- Connects a soft vacuum hose to the port block of a small gripper.
- Hose: 3 to 3.5 mm bore, pushed on by hand, carrying up to 0.7 bar of vacuum.
- Port, measured inward from the block's flat: plain bore of 4.1 mm for 0.9 mm, then M4x0.7. A 2 mm air passage crosses the port, centred at 6 mm, and must stay open.
- Sealing washer on the flat: 4.2 mm inside, 7 mm outside, 0.71 mm thick once tightened. It needs centring.
- A hose may be tugged with 50 N square to the port, at the outer end.
- The block moves with each pick, so the hose flexes constantly.
- Indoor use; 6,000 a year.

The tug sets the balance between bore and wall. The barb ends 9.1 mm from the flat, 10 mm from the first full thread. With a 1.8 mm bore in a 3.1 mm thread core, the stress is 500 / 2.59 = about 190 MPa. Free-cutting brass yields near 300 MPa, but tightening adds its own stress, so the tug needs a test.

It is turned from 5.5 mm hexagon bar, which leaves 2 mm of spanner flats, and is then nickel plated. Two ridges of 4.2 mm stretch a 3 to 3.5 mm hose by 20 to 40 %. Their steep faces point back toward the block and resist pulling off, while the 3.2 mm tip lets the hose start easily.

The stud is 5.6 mm long. With the washer in place it ends 4.9 mm inside the flat, 0.1 mm short of the crossing air passage. Its first 1.1 mm stays plain at 4 mm to centre the washer, and the port's 4.1 mm bore clears what is left of that shank.

The part in CadQuery (millimetres):

```python
"""Hose barb. z = 0 is the face that bears on the washer."""

import math
import cadquery as cq

M4_D = 4
M4_CORE_D = 3.1
EDGE = 0.2  # broken edges
BARB_AF = 5.5
BARB_CORNER_D = 6.2
BARB_HEX_H = 2
BARB_CHAMFER = 0.4
BARB_NECK_D = 3.5
BARB_NECK_L = 1
RIDGE_D = 4.2
RIDGE_PITCH = 2.7
RIDGE_LAND = 0.3
RIDGE_ROOT_L = 0.8
BARB_TIP_D = 3.2
BARB_BORE = 1.8
BARB_STUD_L = 5.6  # 1 d of thread in the block
BARB_L = BARB_HEX_H + BARB_NECK_L + 2 * RIDGE_PITCH


def stud_tip(d, core_d, z):
    """Half outline (r, z) of the chamfered tip of a stud that points down and ends at z."""
    lead_in = (d - core_d) / 2
    return [(0, z), (core_d / 2, z), (d / 2, z + lead_in)]


def hexagon_piece(across_flats, outline):
    """A piece turned from hexagon bar, with two flats facing along y."""
    heights = [z for _, z in outline]
    bar = (
        cq.Workplane("XY", origin=(0, 0, min(heights)))
        .polygon(6, across_flats / math.cos(math.pi / 6))
        .extrude(max(heights) - min(heights))
    )
    turned = cq.Workplane("XZ").polyline(outline).close().revolve(360, (0, 0, 0), (0, 1, 0))
    return bar.intersect(turned)


def barb_outline():
    """Half outline (r, z) of the barb from its hexagon's outer face to its tip."""
    neck, ridge = BARB_NECK_D / 2, RIDGE_D / 2
    first = BARB_HEX_H + BARB_NECK_L
    second = first + RIDGE_PITCH
    return [(neck, BARB_HEX_H), (neck, first), (ridge, first), (ridge, first + RIDGE_LAND), (neck, second - RIDGE_ROOT_L),
            (neck, second), (ridge, second), (ridge, second + RIDGE_LAND), (BARB_TIP_D / 2, BARB_L - EDGE), (BARB_TIP_D / 2 - EDGE, BARB_L)]


corner, c = BARB_CORNER_D / 2, BARB_CHAMFER
tip = stud_tip(M4_D, M4_CORE_D, -BARB_STUD_L)
outline = [*tip, (M4_D / 2, 0), (corner, 0), (corner, BARB_HEX_H - c), (corner - c, BARB_HEX_H), *barb_outline(), (0, BARB_L)]

result = hexagon_piece(BARB_AF, outline).faces(">Z").workplane(origin=(0, 0, BARB_L)).hole(BARB_BORE)
```
